- Upright shell of a bench robot's lift, between two end plates 379 mm apart. 300 a year.
- Datum: mid-width, front edge, lower end.
- End plates: M4 screws at x ±40, 7 and 89 mm back; 6 mm ring dowels round the front pair.
- A carriage 66 mm wide runs inside, open to the front over the whole height.
- Accessories bear on either flank at x ±47: M4, 44 back, at heights 72, 127, 139, 175, 211, 247, 304, 356; M3, 72 back, at 175, 211, 247.
- Rear face, 96 back:
  - service panel, M3 at x ±26, heights 27 and 317; the 66 mm wide board on it passes through
  - chain plate, M4 bolts with nuts at x ±22, heights 348 and 368; M3 screw tips at x ±27, height 358
- Load: 7.3 N m, tipping backward. Splashes.

300 pieces of 379 mm are 114 m of one section a year, enough to repay an extrusion die. 6063-T6 extrudes cleanly and takes powder coating.

The section is a channel, 94 mm wide and 96 deep, with 3 mm walls. Its four corners thicken to take the end plates' screws, tapped 17 mm deep. The corners are extruded solid, as a closed 3.3 mm bore over the full length would be too thin for a die's mandrel to hold. The 3.3 mm holes are drilled 20 mm deep from both ends, in one setting with the dowel seats. The front lips leave 71 mm for the 66 mm carriage. A rib makes each flank 6 mm thick where the M4 accessory threads go.

Both flanks get the same holes, so one piece serves either tower. Each tower uses only six of the 16 M4 threads and none of the six M3, and the rest would let splashes in: ten stainless set screws M4 x 6 and six M3 x 3 close them, flush with the flanks. They have no floor to tighten against, so medium-strength thread adhesive holds and seals them, and still lets them out for an accessory. The rear window is 67 x 276 mm, to let the board through. Ring dowel seats, 6.04 mm, are reamed at both ends.

The two flanks alone have a section modulus of 2 x 3 x 96² / 6 = 9,200 mm³. Under 7.3 N m that is 0.8 MPa, so the walls follow from threads and extrusion, not strength.

The model, in build123d:

```python
"""Tower body. Its front edge is y = 80 and its lower end z = 0; the heights among the constants count from the bench, 108 lower."""

import math
from build123d import *

ADD, CUT = Mode.ADD, Mode.SUBTRACT
RIGHT = (1, 0, 0)
LEFT = (-1, 0, 0)
BACK = (0, 1, 0)
PITCH = {2: 0.4, 3: 0.5, 4: 0.7, 5: 0.8, 6: 1, 8: 1.25, 10: 1.5, 12: 1.75}  # ISO 261 coarse
CLEARANCE = {2: 2.4, 3: 3.4, 4: 4.5, 5: 5.5, 6: 6.6}  # ISO 273 medium


def sin(angle):
    return math.sin(math.radians(angle))


def cos(angle):
    return math.cos(math.radians(angle))


def grid(columns, rows, dx, dy, centre=(0, 0)):
    return [(centre[0] + (i - (columns - 1) / 2) * dx, centre[1] + (j - (rows - 1) / 2) * dy) for j in range(rows) for i in range(columns)]


def facing(way, points):
    """Places on a face, each with its z pointing out of the face."""
    return [Plane(origin=p, z_dir=way).location for p in points]


def above(z, points):
    return [Pos(*p, z) for p in points]


def below(z, points):
    return [Pos(*p, z) * Rot(180, 0, 0) for p in points]


PAD_Z = 88
FOOT_PLATE_T = 20
TOWER_TOP = 487
TOWER_Z = PAD_Z + FOOT_PLATE_T
TOWER_H = TOWER_TOP - TOWER_Z
BODY_X = 47
BODY_Y = (80, 176)
BODY_WALL = 3
BODY_PORTS = grid(2, 2, 80, 82, (0, 128))
PORT_R = 4.5
RING_DOWEL, RING_DOWELS, RING_SEAT = (6, 4.3, 6), BODY_PORTS[:2], 3  # round two screws, they line up foot plate, body and head plate
RING_PLAY = 0.04  # the ring dowels are pressed into the plates and slide into the body
RIB_Y, RIB_W, RIB_T = 124, 12, 6
BIN_SCREW_Z, WASH_SCREW_Z, SHIELD_SCREW_Z = (180, 235), (247, 283), (412, 464)
FLANK_HOLE_Z, REAR_HOLE_Y = (283, 319, 355), 152  # two rows of threads for accessories
BACK_PANEL_SCREWS = grid(2, 2, 52, 290, (0, 280))
BACK_WINDOW_W = 67
BACK_WINDOW_Z = (142, 418)
BACK_WINDOW_R = 6
CLAMP_Z = 466  # the lines' clamp lies between the two rows of the chain plate's screws
CHAIN_PLATE_SCREWS = grid(2, 2, 44, 20, (0, CLAMP_Z))
CLAMP_SCREWS = grid(2, 1, 54, 0)


def corners(points, closed=True):
    """Each corner (x, y) or (x, y, radius) as the start, middle and end of its blend."""
    out = []
    for k, p in enumerate(points):
        here = Vector(p[0], p[1])
        if len(p) < 3 or not p[2] or not closed and k in (0, len(points) - 1):
            out.append((here, None, here))
            continue
        a, b = ((Vector(*points[j][:2]) - here).normalized() for j in (k - 1, (k + 1) % len(points)))
        half = a.get_angle(b) / 2
        reach = p[2] * cos(half) / sin(half)
        out.append((here + a * reach, here + (a + b).normalized() * (p[2] / sin(half) - p[2]), here + b * reach))
    return out


def outline(points):
    """The face inside a polygon whose corners may carry a radius."""
    blends, edges = corners(points), []
    for (start, middle, end), following in zip(blends, blends[1:] + blends[:1]):
        if middle is not None:
            edges.append(Edge.make_three_point_arc(start, middle, end))
        if (following[0] - end).length > 1e-6:
            edges.append(Edge.make_line(end, following[0]))
    face = Face(Wire(edges))
    return face if face.normal_at().Z > 0 else -face


def rectangle(x, y, r=0):
    return [(x[0], y[0], r), (x[1], y[0], r), (x[1], y[1], r), (x[0], y[1], r)]


def span(size, middle=0):
    return middle - size / 2, middle + size / 2


def both_sides(half):
    """A polygon that is symmetric about x = 0, from its right half."""
    return [*half, *((-p[0], *p[1:]) for p in reversed(half) if p[0])]


def prism(points, z, plane=Plane.XY, mode=ADD, taper=0):
    extrude(plane.offset(z[0]) * outline(points), amount=z[1] - z[0], dir=plane.z_dir, taper=taper, mode=mode)


def turned(points, mode=ADD, at=Pos()):
    """Revolves a half section of (radius, z) corners about z."""
    revolve(at * (Plane.XZ * outline(points)), Axis(at.position, at.z_axis.direction), mode=mode)


def rounds(places, d, z, mode=ADD):
    with Locations(*(p * Pos(0, 0, min(z)) for p in places)):
        Cylinder(d / 2, abs(z[1] - z[0]), align=(Align.CENTER, Align.CENTER, Align.MIN), mode=mode)


def drilled(places, d, depth, start=0):
    rounds(places, d, (-depth, start), CUT)


def pointed(places, d, depth):
    """A blind hole that ends in the drill's point."""
    for place in places:
        turned([(0, 0), (d / 2, 0), (d / 2, -depth), (0, -depth - 0.3 * d)], CUT, place)


def core(m):
    return round(m - PITCH[m] + 0.001, 1)


def on_back(y, points, centre=(0, 0)):
    return facing(BACK, [(centre[0] + x, y, centre[1] + z) for x, z in points])


def on_side(x, points):
    """On the right side if x is positive, else on the left."""
    return facing(RIGHT if x > 0 else LEFT, [(x, y, z) for y, z in points])


def port_holes(ports, length):
    """M4 threads in both ends; between them the corners stay solid, as extruded."""
    ends = above(length, ports) + below(0, ports)
    drilled(ends, core(4), 20)
    drilled(ends, 4, 17)


def body_section():
    (x, y), inner, (lip, back) = BODY_PORTS[1], BODY_X - BODY_WALL, BODY_Y
    boss, rear, rib = x - PORT_R, BODY_PORTS[3][1] - PORT_R, BODY_X - RIB_T
    return both_sides([(BODY_X, back, 5), (BODY_X, lip, 4), (boss, lip, 1), (boss, y + PORT_R, 4), (inner, y + PORT_R, 2), (inner, RIB_Y - RIB_W / 2 - 3, 2), (rib, RIB_Y - RIB_W / 2, 2),
                       (rib, RIB_Y + RIB_W / 2, 2), (inner, RIB_Y + RIB_W / 2 + 3, 2), (inner, rear, 2), (boss, rear, 4), (boss, back - BODY_WALL, 2)])


with BuildPart() as part:
    prism(body_section(), (0, TOWER_H))
    port_holes(BODY_PORTS, TOWER_H)
    pointed(above(TOWER_H, RING_DOWELS) + below(0, RING_DOWELS), RING_DOWEL[0] + RING_PLAY, RING_SEAT + 0.3)
    for x in (-BODY_X, BODY_X):  # set screws close the threads that a tower doesn't use
        drilled(on_side(x, [(RIB_Y, z - TOWER_Z) for z in sorted({*BIN_SCREW_Z, *WASH_SCREW_Z, *FLANK_HOLE_Z, *SHIELD_SCREW_Z})]), 4, RIB_T)
        drilled(on_side(x, [(REAR_HOLE_Y, z - TOWER_Z) for z in FLANK_HOLE_Z]), 3, BODY_WALL)
    drilled(on_back(BODY_Y[1], CHAIN_PLATE_SCREWS, (0, -TOWER_Z)), CLEARANCE[4], BODY_WALL)
    drilled(on_back(BODY_Y[1], CLAMP_SCREWS, (0, CLAMP_Z - TOWER_Z)), CLEARANCE[3], BODY_WALL)  # room for the tips of the clamp bar's screws
    drilled(on_back(BODY_Y[1], BACK_PANEL_SCREWS, (0, -TOWER_Z)), 3, BODY_WALL)
    prism(rectangle(span(BACK_WINDOW_W), [z - TOWER_Z for z in BACK_WINDOW_Z], BACK_WINDOW_R), (-BODY_Y[1], BODY_WALL + 1 - BODY_Y[1]), Plane.XZ, CUT)

result = part.part
```
